At the front of a tonearm tube, 8 mm outside and 7 mm inside, we need the receiver for a detachable headshell.

Distances run forward from the tube's end face. The tube has a 1.9 mm hole underneath, 3.5 mm behind that face. The headshell's plug is 7.94 mm across and comes in as far as 4.5 mm. A 1.4 mm pin stands up from it at 8.6 mm, reaching 5.2 mm from the axis. A contact insert, 6.9 mm across, fills 2 to 3.6 mm and has a 1.4 mm wide key on top. Four fine wires run back from it into the tube.

A threaded collar turns round this part and draws the pin in. Its bore is 9.2 mm, and its rear lip, 1 mm thick with a 7 mm bore, must stay captive in front of the tube. Fingers put up to 0.3 Nm on the collar. The headshell has to be levelled at assembly, then stay level for good. 20,000 a year.

Everything here is round and concentric, so it is turned from 6061-T6 aluminium.

The front is 9.1 mm across, free to turn in the collar. Its shoulder stands 1.1 mm ahead of the tube, which traps the collar's 1 mm lip with 0.1 mm of play. Inside, the bore steps from 8 mm for the plug to 7 mm for the insert, then to 5 mm for the wires. One slot, 1.5 mm wide, is milled in from the nose along the top and keys both pin and insert.

Levelling means that the part must turn in the tube before it is fixed, so I bond it. The tail is 6.84 mm across and 7 mm long in the tube: 150 mm² of glue with a 0.08 mm gap. At 2 MPa that holds 150 x 2 x 3.42 = 1 Nm, three times what fingers give. An M1.6 thread underneath takes a small screw that holds the setting while the glue cures. Tumbling removes the burrs outside, but hardly reaches into the 5 mm bore, where the thread breaks through beside the wires. So the bore is brushed after tapping.

The model, in FreeCAD:

```python
"""Socket. Along z, from the tube's end. Its tail is bonded in the tube; its slot keys the plug's pin and the contact insert."""

import FreeCAD as App
import Part
from FreeCAD import Vector

SOCKET_SCREW_Z = -3.5
TUBE_D = 8
TUBE_WALL = 0.5
PLUG_D = 8

SOCKET_D, SOCKET_SHOULDER, SOCKET_NOSE, SOCKET_SLOT, SOCKET_FLOOR, SOCKET_BORE = 9.1, 1.1, 11.3, (1.5, 3), 2, 5
PLUG_SEAT = 4.5
INSERT_BORE = 7
SOCKET_INSIDE = [(PLUG_D / 2, SOCKET_NOSE), (PLUG_D / 2, PLUG_SEAT), (INSERT_BORE / 2, PLUG_SEAT), (INSERT_BORE / 2, SOCKET_FLOOR), (SOCKET_BORE / 2, SOCKET_FLOOR)]
SOCKET_FRONT = [(SOCKET_D / 2 - 0.15, SOCKET_NOSE), (SOCKET_D / 2, SOCKET_NOSE - 0.15), (SOCKET_D / 2, SOCKET_SHOULDER)]
SOCKET_TAIL = [(TUBE_D / 2 - TUBE_WALL - 0.08, SOCKET_SHOULDER), (TUBE_D / 2 - TUBE_WALL - 0.08, -7)]

profile = [*SOCKET_INSIDE[::-1], *SOCKET_FRONT, *SOCKET_TAIL, (SOCKET_BORE / 2, SOCKET_TAIL[-1][1])]
outline = Part.makePolygon([Vector(x, 0, z) for x, z in profile + profile[:1]])
socket = Part.Face(outline).revolve(Vector(0, 0, 0), Vector(0, 0, 1), 360)

r = SOCKET_SLOT[0] / 2
y = SOCKET_D / 2
left, right = Vector(-r, y, SOCKET_SLOT[1]), Vector(r, y, SOCKET_SLOT[1])
top_left, top_right = Vector(-r, y, SOCKET_NOSE + 1), Vector(r, y, SOCKET_NOSE + 1)
slot_outline = Part.Wire([
    Part.Arc(left, Vector(0, y, SOCKET_SLOT[1] - r), right).toShape(),
    Part.LineSegment(right, top_right).toShape(),
    Part.LineSegment(top_right, top_left).toShape(),
    Part.LineSegment(top_left, left).toShape(),
])
slot = Part.Face(slot_outline).extrude(Vector(0, -1.4, 0))
screw = Part.makeCylinder(1.6 / 2, TUBE_D, Vector(0, 0, SOCKET_SCREW_Z), Vector(0, -1, 0))  # M1.6

result = socket.cut(slot).cut(screw)
Part.show(result)
```
